Each corner of a window cleaning robot has a free roller that meets the window frame, with a sprung edge probe inside it. This part is the roller's bearing and the probe's guide. Heights are in mm above the glass, on the roller's axis.

- Roller: acetal, 16 across, from 1.7 to 12.7; its bore will follow this part. It must stay captive.
- Mounting: a plastic ear from 13 to 15.6 with a 5.15 hole, and above it a steel plate up to 17.12, tapped M5 x 0.5. Only the underside can be reached.
- Probe: 3 mm stem, 6.2 mm disc; a 5 mm spring sits on the disc at 3 and needs 6.5 of length. A shoulder 3.8 across, at 7.1 when the probe is out, must stop after 2.4 of travel. A clip on the stem rests on this part's top at 17.12.
- Side load: 55 N at height 7.
- Wet glass, no lubrication. Quantity: 160,000 a year.

The steel plate is the nut, so this part is a hollow screw. Free-cutting brass turns quickly at 160,000 a year, resists water and runs dry against acetal.

The probe sets the inside. A 6.5 mm pocket clears its disc and ends at height 9.5, which gives the spring its 6.5 mm and stops the shoulder after 2.4 mm. Above that a 3.2 mm bore guides the stem.

A 1 mm wall round the pocket makes the journal 8.5 mm. An 11 mm flange, 1 mm thick, keeps the roller on. The journal ends at 13 in a shoulder that clamps the ear against the plate, and the M5 x 0.5 shank ends flush at 17.12 for the clip.

The shank is weakest where it enters the steel plate, at 15.6: about 4.4 mm at the thread's root, with a 3.2 mm bore. Even if the shoulder takes nothing, 55 N x 8.6 mm = 473 N mm over 6 mm³ gives about 80 MPa, which brass carries.

A slot 1.6 mm wide across the flange takes a screwdriver from below.

A nylon patch on the thread keeps the roller captive. The plastic ear creeps and the clamping force fades; the roller's drag, about 0.2 x 55 N x 4.25 mm = 47 N mm, could then unscrew a plain thread. The patch lies where the thread engages the plate, from 15.6 to 16.6, and leaves the first turn bare to start in the plate. The drawing asks it to hold 100 N mm with the clamping force gone, twice the drag. Liquid thread lock could crack the ear.

The model, in build123d:

```python
"""Roller sleeve."""

from build123d import *

CUT = Mode.SUBTRACT
BELLY = 13
FLOOR_T = 2.6
FLOOR = BELLY + FLOOR_T
ROLLER_LOW = 1.7
BRACE_T = 1.52
EAR_TOP = FLOOR + BRACE_T
SLEEVE_SLOT = (1.6, 0.6)  # for the screwdriver
SLEEVE_FLANGE, SLEEVE_JOURNAL, SLEEVE_SHANK, SLEEVE_POCKET, SLEEVE_SEAT = 11, 8.5, 5, 6.5, 9.5
PROBE_D = 3


def turned(profile, mode=Mode.ADD):
    """Revolves a profile of (radius, z) about z."""
    with BuildSketch(Plane.XZ) as section:
        Polygon(*profile, align=None)
    revolve(section.sketch, Axis.Z, mode=mode)


SLEEVE_CHAMFER = 0.3

low, c = ROLLER_LOW - 0.1, SLEEVE_CHAMFER
bore, pocket, shank, journal, flange = PROBE_D / 2 + 0.1, SLEEVE_POCKET / 2, SLEEVE_SHANK / 2, SLEEVE_JOURNAL / 2, SLEEVE_FLANGE / 2
with BuildPart() as sleeve:  # its shank is threaded M5 x 0.5, with a nylon patch from 15.6 to 16.6
    turned([(pocket, low), (flange, low), (flange, low + 1), (journal, low + 1), (journal, BELLY - c), (journal - c, BELLY), (shank, BELLY), (shank, EAR_TOP - c), (shank - c, EAR_TOP), (bore, EAR_TOP), (bore, SLEEVE_SEAT), (pocket, SLEEVE_SEAT)])
    with Locations((0, 0, low)):
        Box(SLEEVE_FLANGE + 1, SLEEVE_SLOT[0], 2 * SLEEVE_SLOT[1], mode=CUT)

result = sleeve.part
```
